Phase L3 enters a 250 A tap-off box at a plug-in jaw, among others at 40 mm pitch, and this conductor takes it to an isolator clip, where the pitch is 80 mm. The clip's centre lies 108.5 mm along the trunking from the jaw's and 60 mm lower, and the insulators that support the two ends have seats 46.8 mm apart in depth, with 4.2 mm screws 20.5 mm before the jaw's centre and 16.5 mm before the clip's; jaw and clip face opposite ways, each 24 mm long on two 4 mm rivets 12 mm apart, and a collar 33 mm to either side of the jaw rises 16.5 mm from the jaw end's seat. Density may reach 3.5 A/mm², and a fault of 20 kA peak pushes neighbours at 40 mm apart with 2 N per mm; 2,000 are needed a year.

The link has to change depth and step sideways, and I keep the two apart. Two square bends lift the bar by 46.8 mm. The 60 mm sidestep is simply cut into the flat shape, so the brake never makes a skew bend.

The riser's outer face stands 27.4 mm from the jaw's centre, about 6 mm inside the collar. The sidestep begins only at about 43 mm, in the upper level, once the bar has passed over the collar.

A section of 20 x 4.76 mm gives 250/95 = 2.6 A/mm², and 3.4 beside the 4.5 mm screw hole near the clip. At 40 mm pitch a 20 mm bar also leaves 20 mm of air to the next.

In a fault, about 100 mm of the link lies at the close pitch, so it is pushed with some 200 N. That acts on the bar edgewise, its stiff way. The hold of the two screws is to be tested.

At 2,000 a year it is laser-cut copper, bent and tinned.

CAD program (OpenSCAD, mm):

```openscad
// Link L3. From a jaw, up out of the shroud and across to its pole's live clip.

$fn = 96;

eps = 0.01;

BAR_T = 4.76;
CLEAR_4 = 4.5;
BAR_W = 20;
CLIP_L = 24;
RIVET_PITCH = 12;
FIX = 16.5;
POLES_Z = [80, 160, 240, 320];  // L3, L2, L1, N
PAN_Y = 180;
BASE_H = 30;
TERMINAL_Y = PAN_Y - BASE_H - BAR_T;
LINK_Y = TERMINAL_Y - BAR_T;
SWITCH_X = -58.5;
BREAK = 25;
TRUNK_Z = 220;
BAR_PITCH = 40;
JAWS_Z = [for (i = [-2:1]) TRUNK_Z + BAR_PITCH * i];
JAW_X = -192;
JAW_Y = 192;
JAW_FIX = 20.5;

function heading(a, b) = atan2(b.y - a.y, b.x - a.x);
function along(a) = [cos(a), sin(a)];
function left(a) = [-sin(a), cos(a)];

// One bend's arc, d to the left of a middle line of radius r
function bend(a, b, c, r, d) =
    let (
        h = heading(a, b),
        turn = heading(b, c) - h,
        centre = b + (along(h + turn) - along(h)) * r / abs(sin(turn)),
        steps = ceil($fn / 4)
    )
    [for (k = [0:steps]) centre + left(h + turn * k / steps) * (d - sign(turn) * r)];

// The whole edge, d to the left of the middle line
function edge(points, r, d) =
    let (n = len(points) - 1)
    [
        points[0] + d * left(heading(points[0], points[1])),
        for (i = [1:n - 1]) each bend(points[i - 1], points[i], points[i + 1], r, d),
        points[n] + d * left(heading(points[n - 1], points[n]))
    ];

// A bent sheet's section, from the corners of its middle line and its inside radius.
module section(points, t, radius) {
    r = radius + t / 2;
    right_edge = edge(points, r, -t / 2);
    polygon(concat(
        edge(points, r, t / 2),
        [for (i = [len(right_edge) - 1:-1:0]) right_edge[i]]
    ));
}

module bar_holes(clips = [], screws = []) {
    for (x = clips, s = [-1, 1])
        translate([x + s * RIVET_PITCH / 2, 0]) circle(d = 4.1);
    for (x = screws)
        translate([x, 0]) circle(d = CLEAR_4);
}

pole = 0;

clip = SWITCH_X - BREAK - JAW_X;
across = POLES_Z[pole] - JAWS_Z[pole];
rise = JAW_Y - BAR_T - LINK_Y;
start = -JAW_FIX - 7;
riser = 25;
end = clip + CLIP_L / 2;

intersection() {
    translate([0, 0, -BAR_T / 2])
        rotate([90, 0, 0])
            linear_extrude(2 * (abs(across) + BAR_W), center = true)
                section([[start, 0], [riser, 0], [riser, rise], [end, rise]], BAR_T, BAR_T);

    translate([0, 0, -BAR_T - eps])
        linear_extrude(rise + BAR_T + 2 * eps)
            difference() {
                section([[start, 0], [riser + 26, 0], [clip - 26, across], [end, across]], BAR_W, 3);
                bar_holes([0], [-JAW_FIX]);
                translate([clip, across]) bar_holes([0], [-FIX]);
            }
}
```
